- Covers the screw in the middle of an outdoor hand knob, keeps dirt off it, and can be pried out for service.
- Datum: the ledge in the knob on which the cover rests, z up along the knob's axis.
- Above the ledge: a round recess of 13.2 mm, 2 mm deep to the knob's top.
- Below it: a well of 11 mm down to z = −3.3. A bead narrows it to 10.5 mm between z = −0.6 and −1.2.
- One side of the well is flat, 4.6 mm from the axis.
- The screw head, 6.6 mm across, reaches up to z = −3.1.
- No load but a fingertip; sun and rain.
- Quantity: 20,000 a year.

A soft plug can snap past a rigid bead and be pulled out again, so the cap is moulded in TPE. The mould needs no slides, because the soft ring strips out of its cavity.

The rim is 12.8 mm across and 1.2 thick. It rests on the ledge and stays 0.8 mm below the knob's top, out of the way of a hand.

A ring of 11.1 mm round the skirt has to give by 0.6 mm in diameter to pass the bead. Behind it, it sits 0.1 mm tight in the well, which stops rattling. The skirt's end tapers to 10 mm as a lead-in.

Inside, the skirt is hollow to about 7 mm. That lets it fold inward during the snap and clears the 6.6 mm screw head. A flat on one side matches the well, so the cap cannot spin.

The model, in CadQuery:

```python
"""Knob cap. A soft plug; the ring round its skirt snaps behind a bead in the knob.
Here z = 0 is the top of the rim; the knob's ledge, the brief's datum, lies at z = -1.2."""

import cadquery as cq

cap = (
    cq.Workplane("XZ")
    .polyline([(0, 0), (6.4, 0), (6.4, -1.2), (5.2, -1.2), (5.2, -2.6), (5.55, -2.7), (5.55, -3.3), (5, -4.2), (3.6, -4.2), (3.5, -1.2), (0, -1.2)])
    .close()
    .revolve(360, (0, 0), (0, 1))
)

flat = cq.Workplane("XY").box(1.4, 12, 3.8, centered=False).translate((4.6, -6, -5))
cap = cap.cut(flat)  # a flat keeps it from turning

result = cap
```
